A stereo camera sits 1 mm behind the shell of an indoor robot and needs a clear cover against splashes and fingers. The shell has a flat-floored pocket, 74 x 26 mm with 5 mm corner radii, and in its floor a 60 x 16 mm opening for the view. The pocket's walls flare outward, so the part goes in from the front. It is wiped daily with a damp cloth and carries no load; 3,000 a year.

Image quality decides this part: it has to be flat, clear and even in thickness. Injection moulded, it could carry flow marks in front of the lenses, so I cut it from clear acrylic sheet. A laser leaves acrylic edges smooth without further work, and needs no tool at this volume.

The outline is 73 x 25 mm with 5 mm corners, which leaves 0.5 mm all round in the pocket. It overlaps the opening by 6.5 mm at the ends and 4.5 mm along the sides. That ledge takes the glue, away from the view, and closes the opening without screws. A thickness of 2 mm is enough for a pane that spans only 16 mm.

The part in CadQuery (millimetres):

```python
"""Camera window."""

import cadquery as cq

EYE_W = 74
EYE_H = 26

result = (
    cq.Workplane("XY")
    .rect(EYE_W - 1, EYE_H - 1)
    .extrude(2)
    .edges("|Z")
    .fillet(5)
)
```
